- The green pupil of a toy robot's smaller eye. A lamp about 16 mm behind the face should make it glow faintly.
- It sits in a polycarbonate ring. Depths run inward from the face surface on the eye's axis.
- The ring's bore: 10.3 mm across, from 3.0 to 6.7 mm deep. Its rear end is flat, out to 13 mm across.
- Behind the ring there is free space 21 mm across, up to the lamp.
- The pupil should come up to about the face surface.
- A child may pull it with 90 N or press it with 110 N. It would fit in a child's throat, so it may not come out.
- One per toy, 60,000 a year.

The pull decides the direction: the cap enters the ring from behind and a flange stops it. The flange is 12.6 mm across and 1.2 mm thick, and it bears on about 41 mm² of the ring's rear end, so 90 N gives 2.2 MPa.

Nothing behind the flange takes a push. Solvent cement between cap and bore does that, over 2π × 5.1 × 3.7 = 119 mm², or about 0.9 MPa at 110 N. The gap it fills is 0.05 mm wide at the rear and 0.12 mm at the front. Thin solvent would not bridge that, so the cement must be thickened with dissolved ABS. The joint is between ABS and polycarbonate, so it is to be tested.

The cap is moulded in green ABS, hollow and open to the lamp. Its front is only 1.4 mm thick at the middle, so some light comes through. The side walls are about as thick, which keeps the front free of sink marks.

The front is slightly domed, 0.4 mm proud of the face, and rolls over at the edge, so there is no sharp rim. Below the roll, 2.2 mm of the side stands free in the ring's dish, where a child can still grip it; the flange takes that pull. The side tapers by 0.12 mm toward the front, which gives draft and an easy start into the bore.

The model, in CadQuery:

```python
"""Small eye centre."""

import cadquery as cq

EYES = {"large": (-14.8, 137.6, 15.8, 9.4, 4), "small": (19.8, 132.3, 10.2, 5.1, 3)}  # x, z, radius of ring and centre, depth of the dish
EYE_BACK = 6.7
name = "small"

r, foot = EYES[name][3], -EYE_BACK - 1.2
cap = (
    cq.Workplane("XZ")
    .moveTo(0, 0.4)
    .spline(
        [(r / 2, 0.25), (r - 0.9, -0.05), (r - 0.12, -0.8)],
        tangents=[(1, 0), (0.1, -1)],
        includeCurrent=True,
    )
    .lineTo(r, -EYE_BACK)
    .lineTo(r + 1.2, -EYE_BACK)
    .lineTo(r + 1.2, foot)
    .lineTo(r - 1.3, foot)
    .lineTo(r - 1.45, -1.4)
    .lineTo(0, -1)
    .close()
    .revolve(360, (0, 0, 0), (0, 1, 0))
)

result = cap
```
